- Guides one of four upright pins of a small pallet lift with 50 mm of stroke.
- It sits in a steel block with a reamed hole, 26 mm across and 40 mm long. The block's top face is the datum.
- The pin is hardened and ground, 20 mm in diameter, and moves with the lift.
- With the lift down, a lug stops 5 mm above the datum.
- Blocks and pins belong to two different welded frames, so their centres may differ by about 0.2 mm.
- Side load: up to 1.8 kN, at worst all on one pin.
- 48 a year, indoors.

Bronze runs well on a hard ground pin, and the bush can be replaced when worn, which a bare hole in the block can't. Phosphor bronze bar is turned and faced to length.

The outside is 26.06 mm, a press fit of 0.06 mm in the reamed hole, with a tapered lead-in at the lower end. A collar of 32 mm, 3 mm thick, stops it on the block's top and leaves 2 mm below the lug.

The bore is 20.5 mm. Pressing may close it by up to 0.06 mm, so at least 0.44 mm of play remains, or 0.22 mm to each side. That takes up the difference between the two frames, where a close fit would jam.

Over the full 43 mm the worst pressure is 1,800 / (20 x 43) = 2.1 MPa, which is light for bronze.

CAD program (FreeCAD, mm):

```python
"""Lift bush, upright as fitted. z = 0 is the block's underside; the datum, its top face, is at z = 40."""

import FreeCAD as App
import Part
from FreeCAD import Vector

BLOCK = (50, 56, 40)
BUSH_D, BUSH_BORE, BUSH_COLLAR = 26, 20.5, 3  # the play takes up the scatter of two weldments


def turned(outline):
    """The (radius, z) outline revolved about z."""
    points = [Vector(r, 0, z) for r, z in outline]
    profile = Part.Face(Part.makePolygon(points + points[:1]))
    return profile.revolve(Vector(0, 0, 0), Vector(0, 0, 1), 360)


def lift_bush_outline():
    r = BUSH_D / 2 + 0.03
    return [(r - 0.5, 0), (r, 1), (r, BLOCK[2]), (16, BLOCK[2]), (16, BLOCK[2] + BUSH_COLLAR)]


result = turned([(BUSH_BORE / 2, 0), *lift_bush_outline(), (BUSH_BORE / 2, BLOCK[2] + BUSH_COLLAR)])
Part.show(result)
```
